If a transformer in our kiosk substation leaks, its oil must not reach the ground. Design the tray beneath it, 120 a year, two per station.

Datum is the transformer's centre on the room's steel floor, with x toward the side door. Two steel rails, 100 mm high, 100 mm wide and 900 mm long, stand on the tray's bottom. They run along x, centred at y = -247 and +247 mm, and displace about 4 litres. The transformer weighs about 410 kg, an estimate. It slides out over the tray's door-side edge on runners that rest on the rails. Its outline, with the runners, is 870 mm along x and 610 mm along y.

Walls limit the tray to 700 mm either way along y and to x = 500 mm at the door. The far side is free.

The tank holds 133 litres as filled, and 139 when the oil is 60 K warmer. Air runs from -45 to +40 °C.

The rails limit the depth: the transformer must pass over the edge, so the tray has to be lower than their tops. With a 3 mm bottom and sides 100 mm high, the runners clear the edge by 3 mm.

The volume must then come from the area. The tray is 1380 mm along y, 10 mm short of the wall at each end, and 1160 mm along x, with its centre at x = -95 mm. It holds 115.4 x 137.4 x 9.7 cm = 154 litres, less 4 for the rails. A floor 10 mm out of level along the tray costs 8 of these 150, and the 142 left still take the 139 litres of hot oil. A tray 100 mm narrower would hold 140 litres, less 4 for the rails. That takes the 133 litres as filled, on a level floor, but of the 139 about 3 would spill.

The tray is laser-cut from 3 mm S235 sheet and folded up on four sides, so only the corners need oil-tight welds. It is welded to the floor, which carries the transformer's weight through the flat bottom, and then powder coated.

CAD program (OpenSCAD, mm):

```openscad
// Oil tray, drawn about its own centre: underside on y = 0, open toward +y, 1380 mm along z.
// In the station its +y points up and its z lies along the brief's y;
// its centre is at x = -95 from the transformer's, away from the door.

$fn = 96;

TRAY_W = 1160;
TRAY_L = 1380;
TRAY_H = 100;
TRAY_T = 3;

// Area with its base on y = 0 and its two lower corners rounded
module trough(width, height, radius) {
    hull() {
        for (side = [-1, 1])
            translate([side * (width / 2 - radius), radius])
                circle(r = radius);
        translate([-width / 2, radius])
            square([width, height - radius]);
    }
}

// Sheet folded up at both sides, with an inside bend radius of t
module fold(width, depth, t, length) {
    linear_extrude(height = length, center = true)
        difference() {
            trough(width, depth, 2 * t);
            translate([0, t])
                trough(width - 2 * t, depth, t);
        }
}

// A face at y = 0 with four flanges toward +y and relieved corners
module pan(width, length, depth, t) {
    zone = 2 * t + 0.5;
    gap = t + 0.2;

    rotate([0, 90, 0])
        fold(length, depth, t, width - 2 * zone);
    fold(width, depth, t, length - 2 * zone);

    for (z = [-length / 2, length / 2 - t])
        translate([-width / 2, zone, z])
            cube([width, depth - zone, t]);
    for (x = [-width / 2, width / 2 - t])
        translate([x, zone, -length / 2 + gap])
            cube([t, depth - zone, length - 2 * gap]);
}

// Its corners are welded oil-tight; they are drawn as folded
pan(TRAY_W, TRAY_L, TRAY_H, TRAY_T);
```
